- Houses the bearings of a turntable spindle in a carriage plate. 30 per year.
- Datum: the plate's top face, on the spindle's axis.
- Plate: 20 mm thick, bored 50 mm, with four M4 threads on a 59 mm circle.
- Bearings: two 6004 (42 mm outside, 12 mm wide) with a 24 mm spacer between their outer rings. The stack runs from 4 mm above the datum to 44 mm below.
- A 71 mm clamping ring lies on the stack and is held by the same four M4 screws.
- Below the stack a 32 mm spindle nut turns and must be reached.
- Loads: 140 N down, and 98 N acting 75 mm off the axis.
- Room: a bracket stands 26 mm in front of the axis below the plate, and a ball nut 70 mm below the datum.

Both bearings must share one axis, so they share one bore, finished in a single lathe clamping. The quill is turned from 6061-T6 bar.

The bore is 41.99 mm, a light press for the outer rings, and 48 mm deep, the length of the stack. The off-centre load makes 98 × 0.075 = 7.4 N m, which the bearings, 36 mm apart, share as a couple of about 200 N.

Downward load ends on a lip, 2.5 mm thick with a 37 mm opening. At 140 / (π × 42 × 2.5) = 0.4 MPa it is barely stressed, and the opening leaves the 32 mm spindle nut free.

The body is 49.96 mm for the 50 mm plate bore, which leaves a 4 mm wall and 1 mm to the bracket. A 71 x 4 mm flange rests on the plate. Four 4.5 mm holes let the clamping ring's screws hold the quill as well.

The part in CadQuery (millimetres):

```python
"""Quill."""

import cadquery as cq

QUILL_D, QUILL_DROP, QUILL_FLANGE_D, QUILL_FLANGE, QUILL_CIRCLE = 50, 44, 71, 4, 59
QUILL_LIP = 2.5
QUILL_CLEAR = 37
CLEAR = {3: 3.4, 4: 4.5, 5: 5.5, 6: 6.6, 8: 9}
PRESS = 0.01
LEAD_IN = 0.5
BEARINGS = {"608": (8, 12.5, 22, 7), "F688": (8, 10.6, 16, 5), "6004": (20, 27, 42, 12)}  # bore, inner ring, outside, width


def turned(*profile):
    """Corners (diameter, z), revolved about z."""
    return cq.Workplane("XZ").polyline([(d / 2, z) for d, z in profile]).close().revolve(360, (0, 0), (0, 1))


bore, body, end = BEARINGS["6004"][2] - PRESS, QUILL_D - 0.04, -QUILL_DROP - QUILL_LIP
quill = turned(
    (QUILL_CLEAR, end), (body - 2, end), (body, end + 1), (body, 0), (QUILL_FLANGE_D, 0), (QUILL_FLANGE_D, QUILL_FLANGE),
    (bore + 2 * LEAD_IN, QUILL_FLANGE), (bore, QUILL_FLANGE - LEAD_IN),
    (bore, -QUILL_DROP), (QUILL_CLEAR, -QUILL_DROP),
)
holes = cq.Workplane("XY").polarArray(QUILL_CIRCLE / 2, 0, 360, 4).circle(CLEAR[4] / 2).extrude(QUILL_FLANGE)

result = quill.cut(holes)
```
